A robot's gripper has two beams standing out from a tool plate, each with a fixed jaw at its end. Stiffen each beam at its root, on its outer side. Take x from the plate's front face and z from the beam's centreline.

- Beam: 90 mm tall, flat side, with M8 threads 14 mm deep at x 45, 145 and 245, z 0.
- Plate: flat face from z −110 to 240.
- Clamping pulls the jaw away from the plate with 3.0 kN at z 190.
- An air cylinder's underside lies above, at z 142.
- The sliding jaw comes back to x 298.
- On one beam a sensor lead with its small plug crosses from outside at about x 105, z 70.
- Wood dust, handling knocks.
- Two per robot, so 2,000 a year.

The pull at z 190 bends the beam with 3.0 kN × 190 mm = 570 N m and presses its lower edge into the plate. The beam alone bears 45 mm below its centreline. This plate butts against the tool plate down to 108 mm below, so the root rocks less.

If the gusset took the whole moment, its lower corner would push on the plate with 570 N m / 108 mm = 5.28 kN. The three screws share that push, 1.76 kN each. The outer two, 200 mm apart, also bear 2.85 kN at right angles to it, so they would pass 3.35 kN each. An M8 at 25 kN holds 3.7 by friction. At that preload a bare head would press on the aluminium with 360 MPa, and it yields at 276. So each screw needs a hardened washer 16 mm wide, which brings the pressure down to 180 MPa, and is an M8 × 25, which reaches 13 mm into the beam.

It is 275 mm long, 23 short of the sliding jaw, and its top stays 12 mm under the cylinder. A window of 135 × 60 mm passes the lead and its plug. In 10 mm 6061-T6 it is a flat laser-cut piece with no fold. The holes are drilled in a jig and the edges tumbled. It fits either beam.

CAD program (FreeCAD, mm):

```python
"""Gusset. x runs from the tool plate's rear face, so the brief's x 0 is x 25 here; y is the brief's z, with the beam's centreline at y -90."""

import FreeCAD as App
import Part
from FreeCAD import Vector


def oblong(x0, x1, y0, y1, height):
    return Part.makeBox(x1 - x0, y1 - y0, height, Vector(x0, y0, 0))


def upright(shape, height):
    return [e for e in shape.Edges if abs(e.CenterOfMass.z - height / 2) < 1e-3]


TOOL_T = 25
GUSSET_SPOTS = [(x, -90) for x in [70, 170, 270]]
GUSSET_T = 10

gusset = oblong(TOOL_T, 300, -198, 40, GUSSET_T)
gusset = gusset.makeFillet(6, [e for e in upright(gusset, GUSSET_T) if e.CenterOfMass.x > 299])

window = oblong(55, 190, -40, 20, GUSSET_T)
window = window.makeFillet(10, upright(window, GUSSET_T))

holes = [Part.makeCylinder(9 / 2, GUSSET_T, Vector(x, y, 0)) for x, y in GUSSET_SPOTS]

result = gusset.cut([window] + holes)
Part.show(result)
```
